A large lip seal closes the grease and air room of a robot's first axis, and it needs a running track. The rotating part is an aluminium skirt, 230.08 mm in diameter and 42 mm long, ending at a shoulder. Take that shoulder as datum.

The seal is 240 × 270 × 15 mm and sits in the fixed base. Its dust lip touches 2 to 3.5 mm from the shoulder, its main lip 12 to 14 mm. At assembly the skirt is lowered into the seal free end first, so the lips must slide up onto the track unharmed.

The skirt swings 60 degrees each way at up to 185 deg/s. There is grease on one side and paint mist on the other, at 0 to 60 °C. Only the seal's drag tries to turn the track. 300 a year.

Aluminium would wear under a lip that rubs the same arc at 0.39 m/s (π × 0.24 × 185 / 360), so the track is a separate ring of C45. It is turned from tube, hardened, and plunge-ground, which leaves no spiral marks to pump grease past the lip.

The bore is 230 mm, 0.08 mm smaller than the skirt. That press fit carries the seal's drag without screws, and the aluminium grows faster than the steel, so the fit tightens as it warms. The outside is 240 mm, which leaves a 5 mm wall.

The ring is 28 mm long. The first 19 mm from the shoulder are cylindrical, 5 mm more than the main lip needs. The last 9 mm taper to 233 mm, a lead-in of about 21 degrees that opens the lips gently as the skirt goes down. The other corners have 0.4 mm chamfers, so the ring starts squarely on the skirt.

CAD program (CadQuery, mm):

```python
"""Seal sleeve. z = 0 is its tapered end, and z rises to the skirt's shoulder at z = 28."""

import cadquery as cq

LEAD = 0.4
SWIVEL_SEAL, SLEEVE_BORE, SLEEVE_L, SLEEVE_LEAD = (240, 270, 15), 230, 28, (233, 9)  # the seal and its track, with a lead-in to DIN 3760

SEAL_SLEEVE = [(SLEEVE_BORE, 0), (SLEEVE_LEAD[0], 0), (SWIVEL_SEAL[0], SLEEVE_LEAD[1]), (SWIVEL_SEAL[0], SLEEVE_L), (SLEEVE_BORE, SLEEVE_L)]

body = (
    cq.Workplane("XZ")
    .polyline([(d / 2, z) for d, z in SEAL_SLEEVE])
    .close()
    .revolve(360, (0, 0, 0), (0, 1, 0))
)

# a lead-in on every square corner
body = body.faces(">Z").edges().chamfer(LEAD)
body = body.faces("<Z").edges(cq.selectors.RadiusNthSelector(0)).chamfer(LEAD)

result = body
```
